- Bulkhead across a drone's hull. It holds the shells in shape, carries a radio shelf and keeps a hatch shut.
- Datum: y from the centre plane, z up from the thrust line.
- The hull's inside is 167 mm wide here and runs from z = 0 to −173, with rounded sides.
- Radio shelf, 0.15 kg, behind: two M4 screws at y = ±30, z = −90; its flange covers z = −82 to −98.
- Hatch bolt, 3 mm, from behind at y = 0, z = −9; it reaches 3.5 mm past the rear face.
- Cable grommets for 17 mm holes at y = ±68, z = −55.
- Radio leads pass between y = −25 and +36, z = −58 to −68.
- Cooling air needs 60 cm² of passage.
- Landing: 440 N upward at the bottom, over a 64 mm wide skid.
- Damp, −20 to +50 °C; 100 a year.

Everything here lies in one plane, so a flat plate does the job. Birch plywood is light and stiff, bonds well to the shells and is laser-cut with all its holes at once. Varnish keeps out the damp. It is 4 mm thick, which gives the hatch bolt its full 3.5 mm of hold in a 3.3 mm hole.

Two windows pass leads and air: 100 × 48 mm above and 104 × 48 mm below, about 90 cm² together. The 34 mm bar between them backs the shelf's flange and takes its two screws.

The landing load decides the strip under the lower window, which is 21 mm deep at the middle. As a simple beam over 104 mm it sees 8,000 N·mm / 288 mm³ = 28 MPa, about half of what birch plywood bears along its face grain. Across that grain it bears little more than half as much, so the face grain must run from side to side of the hull. The hull's rounding thins the strip to 17 mm at y = ±37, but the moment there is down to 220 N × 15 mm = 3,300 N·mm, which makes less than 20 MPa. From there on the window's corners, of 22 mm radius, thicken it.

CAD program (CadQuery, mm):

```python
"""Rear frame. The sketch's x and y are the hull's y and z; the plate is extruded aft from its front face, at REAR_F along the hull."""

import math
import cadquery as cq

HULL = [  # x, half width, top, bottom, fullness, draft toward the centre seam
    (54, 22, 21, -22, 2.0, 0),
    (60, 41, 32, -38, 2.3, 0),
    (80, 62, 42, -59, 2.6, 0.02),
    (129, 77, 45, -86, 2.8, 0.05),
    (200, 88, 47, -135, 2.8, 0.05),
    (290, 93, 48, -172, 2.8, 0.05),
    (380, 96, 47, -181, 2.8, 0.05),
    (500, 96, 44, -184, 2.8, 0.05),
    (650, 95, 31, -189, 2.8, 0.05),
    (800, 90, 6, -188, 2.8, 0.05),
    (880, 84, 1, -171, 2.8, 0.05),
    (980, 73, 4, -138, 2.7, 0.05),
    (1100, 55, 6, -102, 2.6, 0.05),
    (1250, 38, 5, -68, 2.4, 0.05),
    (1380, 30, 4, -46, 2.4, 0.04),
    (1470, 25, 1, -38, 2.3, 0.02),
    (1495, 20, -4, -33, 2.1, 0),
    (1506, 12, -10, -27, 2.0, 0),
    (1511, 4, -15, -21, 2.0, 0),
]
WAIST = 0.55  # the widest line, as a share of the depth
SHELL = 1.5
BOND = 0.1  # epoxy line
CLEAR = {2.5: 2.9, 3: 3.4, 4: 4.5, 5: 5.5}  # clearance holes
GROMMET = (14, 17, 21)
PLY = 4
REAR_F = 863
GROMMET_AT = (68, -55)  # power on the left, signals on the right
KNOBS = [(302, -1), (476, 1), (890, -1)]  # x of each sprung bolt's knob, the way that it shoots
BOLT_D = 3
BOLT_DROP = 10
RADIO_Z = -78
RADIO_SCREW = (30, -90)


def blend(rows, at):
    """The row at a place between the given ones, on curves that never overshoot them."""
    xs = [r[0] for r in rows]
    k = min(max(sum(x <= at for x in xs) - 1, 0), len(xs) - 2)
    h = xs[k + 1] - xs[k]
    t, out = (at - xs[k]) / h, []
    for ys in list(zip(*rows))[1:]:
        before, rate, after = ((ys[i + 1] - ys[i]) / (xs[i + 1] - xs[i]) for i in (max(k - 1, 0), k, min(k + 1, len(xs) - 2)))
        p, q = (2 * a * rate / (a + rate) if a * rate > 0 else 0 for a in (before, after))
        out.append((1 + 2 * t) * (1 - t) ** 2 * ys[k] + t * (1 - t) ** 2 * h * p + t * t * (3 - 2 * t) * ys[k + 1] + t * t * (t - 1) * h * q)
    return out


def spline(point, start, end, count):
    """A smooth edge through point(t), t from start to end."""
    step, tiny = (end - start) / count, 1e-3
    ways = [(point(start + step * tiny) - point(start)) * (1 / tiny), (point(end) - point(end - step * tiny)) * (1 / tiny)]
    return cq.Edge.makeSpline([point(start + step * k) for k in range(count + 1)], tangents=ways, parameters=list(range(count + 1)), scale=False)


def hull_point(x, turn, depth=0.0):
    """On the right side, from the crown (turn 0) to the keel (pi), depth under the outside."""
    def outside(x, turn):
        half, top, bottom, full, draft = blend(HULL, x)
        waist, s, c = bottom + WAIST * (top - bottom), math.sin(turn), math.cos(turn)
        r = (abs(s) ** full + abs(c) ** full) ** (-1 / full)
        return cq.Vector(x, half * r * s, waist + r * c * ((top - waist if c > 0 else waist - bottom) - draft * half * r * abs(s)))

    p = outside(x, turn)
    if not depth:
        return p
    n = (outside(x + 1, turn) - outside(x - 1, turn)).cross(outside(x, turn + 0.05) - outside(x, turn - 0.05)).normalized()
    return p - cq.Vector(0, n.y, n.z) * (depth / (n.y**2 + n.z**2))


def crown(x):
    return hull_point(x, 0).z


def hull_section(start, end, depth):
    """The outline in (y, z) that fits inside the hull from one x to the other."""
    def point(turn):
        a, b = hull_point(start, turn, depth), hull_point(end, turn, depth)
        return cq.Vector(min(a.y, b.y), (min if turn < math.pi / 2 else max)(a.z, b.z), 0)

    side = spline(point, 0, math.pi, 17)
    return cq.Wire.assembleEdges([side, side.mirror("YZ")])


SIDES = (1, -1)


def mirrored(points):
    """Points (y, z) on the right, and those on the left."""
    return [(side * y, z) for y, z in points for side in SIDES]


def panel(xs, ys, radius):
    """A rounded plate between two x and two y."""
    return (
        cq.Workplane("XY")
        .center(sum(xs) / 2, sum(ys) / 2)
        .rect(max(xs) - min(xs), max(ys) - min(ys))
        .extrude(PLY)
        .edges("|Z")
        .fillet(radius)
    )


bolt_z = round(crown(KNOBS[2][0])) - BOLT_DROP

result = (
    cq.Workplane("XY")
    .add(hull_section(REAR_F, REAR_F + PLY, SHELL + BOND))
    .toPending()
    .extrude(PLY)
    .pushPoints(mirrored([GROMMET_AT]))
    .circle(GROMMET[1] / 2)
    .cutBlind(PLY)
    .cut(panel((-50, 50), (RADIO_Z + 8, -22), 16))
    .cut(panel((-52, 52), (-152, RADIO_Z - 26), 22))
    .pushPoints(mirrored([RADIO_SCREW]))
    .circle(CLEAR[4] / 2)
    .cutBlind(PLY)
    .pushPoints([(0, bolt_z)])
    .circle((BOLT_D + 0.3) / 2)
    .cutBlind(PLY)
)
```
